A polished 5 mm rod lies across a tape track and lays film on the tape. It is fixed at the rear, and its free end points at the operator. The track's front rail slides under it. With the track at its widest, the rail's outer face comes to 0.6 mm behind the rod's end shoulder; on the narrowest tape it is 65 mm further back, and the rod's end stands out bare.

Cover that end so that it cannot scratch a hand or catch a sleeve. From the shoulder a spigot, 4.03 mm in diameter and 6 mm long, continues outward. The rod's axis is 2.5 mm above the rail's top. The rod is wiped with alcohol daily, and the end should stay covered when a cloth drags on it. We need 120 a year.

A small button, 9 mm in diameter and 6 mm long, does the job. It is nearly twice the rod's diameter, and both rims are chamfered 0.5 mm, so a hand meets a blunt end and not a 4 mm spigot.

It is turned from 303 bar, which takes daily alcohol, and then tumbled. The bore is reamed to 4 mm right through. On the 4.03 mm spigot that is a press fit, so there is no screw to loosen and no glue for the alcohol to attack. The cap seats on the rod's shoulder and ends level with the spigot.

At 4.5 mm radius it hangs 2 mm below the rail's top. It still clears the rail, because it starts at the shoulder and the rail stops 0.6 mm short of that.

CAD program (build123d, mm):

```python
"""Lay rod cap. z runs outward along the rod's axis, and the rod's shoulder is at z = 95."""

from math import acos, sin, tan
from build123d import *

CUT = Mode.SUBTRACT
HOME = Location()
LAY_CAP_Y = (95, 101)
LAY_SPIGOT = 4


def profile(plane, corners):
    """A closed sketch through corners (u, v) or (u, v, radius)."""
    points, runs = [Vector(c[0], c[1]) for c in corners], []
    for k, (p, corner) in enumerate(zip(points, corners)):
        if len(corner) == 2:
            runs.append((p, None, p))
            continue
        a, b = (points[k - 1] - p).normalized(), (points[(k + 1) % len(points)] - p).normalized()
        half, r = acos(a.dot(b)) / 2, corner[2]
        runs.append((p + a * (r / tan(half)), p + (a + b).normalized() * (r / sin(half) - r), p + b * (r / tan(half))))
    with BuildSketch(plane) as sketch:
        with BuildLine():
            for (start, middle, end), following in zip(runs, runs[1:] + runs[:1]):
                if middle is not None:
                    ThreePointArc(start, middle, end)
                if (following[0] - end).length > 1e-6:
                    Line(end, following[0])
        make_face()
    return sketch.sketch


def turned(*outline, mode=Mode.ADD):
    """A body of revolution about z, through corners (diameter, z)."""
    revolve(profile(Plane.XZ, [(c[0] / 2, *c[1:]) for c in outline]), Axis.Z, mode=mode)


def stepped(start, *steps, edge=0.5):
    """A shaft along z from start, in steps (diameter, end), chamfered at both ends."""
    corners, z = [], start
    for d, end in steps:
        corners, z = corners + [(d, z), (d, end)], end
    first, last = steps[0][0], steps[-1][0]
    turned((0, start), (first - 2 * edge, start), (first, start + edge), *corners[1:-1], (last, z - edge), (last - 2 * edge, z), (0, z))


def boss(d, span, *places, mode=Mode.ADD):
    with Locations(*[p * Pos(0, 0, sum(span) / 2) for p in places or [HOME]]):
        Cylinder(d / 2, abs(span[1] - span[0]), mode=mode)


def bore(d, span, *places):
    boss(d, span, *places, mode=CUT)


with BuildPart() as part:
    stepped(LAY_CAP_Y[0], (9, LAY_CAP_Y[1]))
    bore(LAY_SPIGOT, LAY_CAP_Y)

result = part.part
```
